Fixed to the lower end of a pipette's plunger rod, this piece pushes the piston drive down and then lands on a sprung stop, which the thumb feels as the end of the dispensing stroke. The rod is a steel hexagon 3.5 mm across flats that ends in a shoulder and a 2.52 mm pin, 3.8 mm long with its tip tapered over the last 0.3 mm; below the foot, on the same axis, follow the 6.2 mm head of the pushrod, which a spring holds against it, and the plastic stop, a ring whose mouth is 8.2 mm across. It slides in a bore of at least 10.2 mm, may be pressed with 100 N, and is autoclaved at 121 °C with the rest of the pipette, of which 10,000 are sold a year.

The foot must be wider than the stop's 8.2 mm mouth and narrower than the 10.2 mm bore. At 9.6 mm it clears the bore by 0.3 mm all round. Inside its 0.2 mm chamfer the flat face is 9.2 mm across, so it lands on a ring of π/4 × (9.2² - 8.2²) = 13.7 mm². At 100 N that is 7.3 MPa, little for a plastic stop.

It is a plain bush, turned from stainless steel, reamed and parted off. The 2.5 mm hole is 0.02 mm tight on the rod's pin. This press fit only keeps the foot on: both the thumb and the pushrod press it against the rod's shoulder, which has about 5.7 mm² of contact, or 18 MPa at 100 N.

A length of 4 mm covers the whole pin and leaves its tip 0.2 mm inside. The pushrod therefore bears on the foot's flat face and not on the pin.

CAD program (OpenSCAD, mm):

```openscad
// Plunger foot.

$fn = 96;

PIN_D = 2.5;
FOOT_L = 4;
FOOT_D = 9.6;
c = 0.2;

// Revolves a closed outline of (station, diameter) corners about z.
module spin(outline) {
    rotate_extrude()
        polygon([for (p = outline) [p[1] / 2, p[0]]]);
}

function chamfered(d, length, c = 0.2) =
    [[0, d - 2 * c], [c, d], [length - c, d], [length, d - 2 * c]];

spin(concat([[0, PIN_D]], chamfered(FOOT_D, FOOT_L, c), [[FOOT_L, PIN_D]]));
```
